- Steering arm on a servo's output shaft; it swings a model car's steering link.
- Heights count from the tip of the shaft, positive outward, in mm.
- Shaft: 25-tooth spline, 5.9 over the teeth and 5.3 at the roots, from −4.6 to 0, tapped M3 for 6 mm.
- M3 × 6 button-head screw, head 5.7 diameter.
- Servo's roof: a 13 mm collar up to −4.5; beyond it, a label at −5.3 that the arm passes over.
- Link: a self-tapping 3 mm ball stud, 20.5 or 16 from the axis, entered from outside. Its seat is at height 0, the ball's centre at 4.
- 0.883 N·m at stall: 43 N at 20.5, and 78 N at 16 with the arm 45° from centre, which is 55 N along the arm and 55 N across it. Swing ±97°.
- Dust, splashes and knocks. Yearly need: 30,000.

The stud's seat is level with the shaft's tip, yet the screw must clamp something above that tip. The hub therefore stands higher, and the arm is cranked 3 mm down to the link. A 1.6 mm web stiffens the crank from behind.

PA6-GF30, injection moulded, forms the fine spline without cutting. The socket is 0.02 mm under the spline, a push fit without play. About 3.2 mm of full teeth engage, so stall presses them with 315 N / (25 × 0.3 × 3.2) = 13 MPa.

The arm is 2 mm thick and about 10.7 mm wide just past the crank. At 45°, 55 N along the arm gives 55 × 5.2 / 6.1 = 47 MPa there.

Two millimetres is too little thread for a stud, so a boss behind the tip deepens both 2.6 mm holes to 4.8 mm. It still passes 0.5 mm above the label. Both holes run right through, so the stud may reach at most 5 mm below its seat: beyond 5.3 mm its end strikes the label as the arm swings.  The screw's head sits in a 6.6 mm recess.

CAD program (CadQuery, mm):

```python
"""Horn. Its origin is on the output's axis, at the base of the case; the arm points to +y."""

import math
import cadquery as cq

SHAFT_TOP = 43
SPLINE_TEETH = 25
SPLINE_D = 5.9
SPLINE_ROOT = 5.3
SPLINE_LAND = 0.15
HORN_BACK, ARM_BACK, ARM_FACE, PLATE_BACK, PLATE_FACE, HORN_FACE = 39, 41, 43, 43.8, 46, 48
HUB_D, RECESS_D, RECESS_FLOOR, PLATE_D, HORN_DRAFT, HORN_EDGE_R = 9.2, 6.6, 44.5, 12.6, 1.5, 0.5
ARM_REACH, ARM_TIP_W, ARM_CROWN, ARM_CORNER_R, ARM_BOSS_W, ARM_BOSS_BACK = 24, 8.4, 2, 1.5, 6.8, 38.2
CRANK_FRONT, CRANK_BACK = (4.8, 10.3), (3, 8.6)
ARM_WEB = 1.6  # behind the crank
HORN_HOLES, HORN_HOLE_D, HORN_SINK_D = (16, 20.5), 2.6, 3.6
HUB_BLEND_R, RECESS_EDGE_R = 0.5, 0.3
HORN_SCREW_CLEAR = 3.2
SPLINE_GRIP = 0.02  # the socket is so much under the spline: a push fit without play
HORN_ANGLE = 360 / SPLINE_TEETH / 4  # a quarter of the tooth pitch: the socket's teeth lie symmetrically about the arm


def polar(radius, degrees):
    return (radius * math.cos(math.radians(degrees)), radius * math.sin(math.radians(degrees)))


def spline_corners(grip=0, turn=0):
    """The serrations of the output shaft, the first tooth on +x."""
    step, land = 360 / SPLINE_TEETH, math.degrees(SPLINE_LAND / SPLINE_D)
    tooth = ((SPLINE_ROOT, land - step / 2), (SPLINE_D, -land), (SPLINE_D, land), (SPLINE_ROOT, step / 2 - land))
    return [polar((d - grip) / 2, turn + k * step + a) for k in range(SPLINE_TEETH) for d, a in tooth]


def horn_outline():
    """Plate and arm, at the back of the arm."""
    x, y = ARM_TIP_W / 2, ARM_REACH - ARM_CROWN
    touch = polar(PLATE_D / 2, math.degrees(math.atan2(y, x) - math.acos(PLATE_D / 2 / math.hypot(x, y))))
    return (
        cq.Sketch()
        .arc((-touch[0], touch[1]), (0.0, -PLATE_D / 2), touch)
        .segment(touch, (x, y))
        .arc((x, y), (0.0, ARM_REACH), (-x, y))
        .segment((-x, y), (-touch[0], touch[1]))
        .assemble()
        .vertices(">Y")
        .fillet(ARM_CORNER_R)
        .reset()
    )


def behind_horn():
    """All that lies behind the cranked plate: its back is the parting."""
    far = 2 * ARM_REACH
    return (
        cq.Workplane("YZ")
        .polyline([(-far, PLATE_BACK), (-far, 0), (far, 0), (far, ARM_BACK),
                   (CRANK_BACK[1], ARM_BACK), (CRANK_BACK[0], PLATE_BACK)])
        .close()
        .extrude(far, both=True)
    )


near, far = -PLATE_D, ARM_REACH + 1
front = (
    cq.Sketch()
    .polygon([(near, PLATE_FACE), (CRANK_FRONT[0], PLATE_FACE), (CRANK_FRONT[1], ARM_FACE), (far, ARM_FACE),
              (far, HORN_FACE), (near, HORN_FACE), (near, PLATE_FACE)])
    .vertices(cq.selectors.BoxSelector((CRANK_FRONT[0] - 0.1, ARM_FACE - 0.1, -1),
                                       (CRANK_FRONT[1] + 0.1, PLATE_FACE + 0.1, 1)))
    .fillet(1)
    .reset()
)
horn = (
    cq.Workplane("XY", origin=(0, 0, ARM_BACK))
    .placeSketch(horn_outline())
    .extrude(PLATE_FACE + 1 - ARM_BACK, taper=HORN_DRAFT)
    .cut(cq.Workplane("YZ").placeSketch(front).extrude(PLATE_D, both=True))
)
horn = (
    horn.edges()
    .filter(lambda e: e.BoundingBox().zmin > ARM_FACE - 0.01
            and not (e.geomType() == "LINE" and abs(e.Center().x) < 0.01))
    .fillet(HORN_EDGE_R)
    .cut(behind_horn())
)

# A boss behind the two holes, tied to the hub by a web
boss_l = ARM_REACH - 0.1 - HORN_HOLES[0] + ARM_BOSS_W / 2
boss = (
    cq.Workplane("XY", origin=(0, ARM_REACH - 0.1 - boss_l / 2, ARM_BACK))
    .slot2D(boss_l, ARM_BOSS_W, 90)
    .extrude(ARM_BOSS_BACK - ARM_BACK, taper=2 * HORN_DRAFT)
)
web = (
    cq.Workplane("YZ")
    .polyline([(0, HORN_BACK + 0.5), (HORN_HOLES[0], HORN_BACK + 0.5), (HORN_HOLES[0], ARM_BACK + 0.5),
               (CRANK_BACK[1], ARM_BACK + 0.5), (CRANK_BACK[0], PLATE_BACK + 0.5), (0, PLATE_BACK + 0.5)])
    .close()
    .extrude(ARM_WEB / 2, both=True)
)
horn = horn.union(boss).union(web)

# Hub, blended into the plate, with the recess for the screw's head
hub, recess = HUB_D / 2, RECESS_D / 2
toe = hub + HUB_BLEND_R + 0.1
section = (
    cq.Sketch()
    .polygon([(0, HORN_BACK), (hub - 0.1, HORN_BACK), (hub, PLATE_BACK), (hub, PLATE_FACE - 1),
              (toe, PLATE_FACE - 0.6), (toe, PLATE_FACE), (hub, PLATE_FACE), (hub - 0.1, HORN_FACE),
              (0, HORN_FACE), (0, HORN_BACK)])
    .vertices(cq.selectors.NearestToPointSelector((hub, PLATE_FACE, 0)))
    .fillet(HUB_BLEND_R)
    .reset()
)
bore = (
    cq.Workplane("XZ")
    .polyline([(0, HORN_BACK), (SPLINE_D / 2 + 0.2, HORN_BACK), (HORN_SCREW_CLEAR / 2, HORN_BACK + 1.5),
               (HORN_SCREW_CLEAR / 2, RECESS_FLOOR), (recess - 0.1, RECESS_FLOOR), (recess, HORN_FACE),
               (0, HORN_FACE)])
    .close()
    .revolve(360, (0, 0, 0), (0, 1, 0))
)
socket = (
    cq.Workplane("XY", origin=(0, 0, HORN_BACK))
    .polyline(spline_corners(SPLINE_GRIP, -HORN_ANGLE))
    .close()
    .extrude(SHAFT_TOP - HORN_BACK)
)
horn = (
    horn.union(cq.Workplane("XZ").placeSketch(section).revolve(360, (0, 0, 0), (0, 1, 0)))
    .faces(">Z")
    .edges()
    .fillet(HORN_EDGE_R)
    .cut(bore)
    .faces(">Z")
    .edges(cq.selectors.RadiusNthSelector(0))
    .fillet(RECESS_EDGE_R)
    .cut(socket)
)

result = (
    horn.copyWorkplane(cq.Workplane("XY", origin=(0, 0, ARM_FACE)))
    .pushPoints([(0, y) for y in HORN_HOLES])
    .cskHole(HORN_HOLE_D, HORN_SINK_D, 90)
)
```
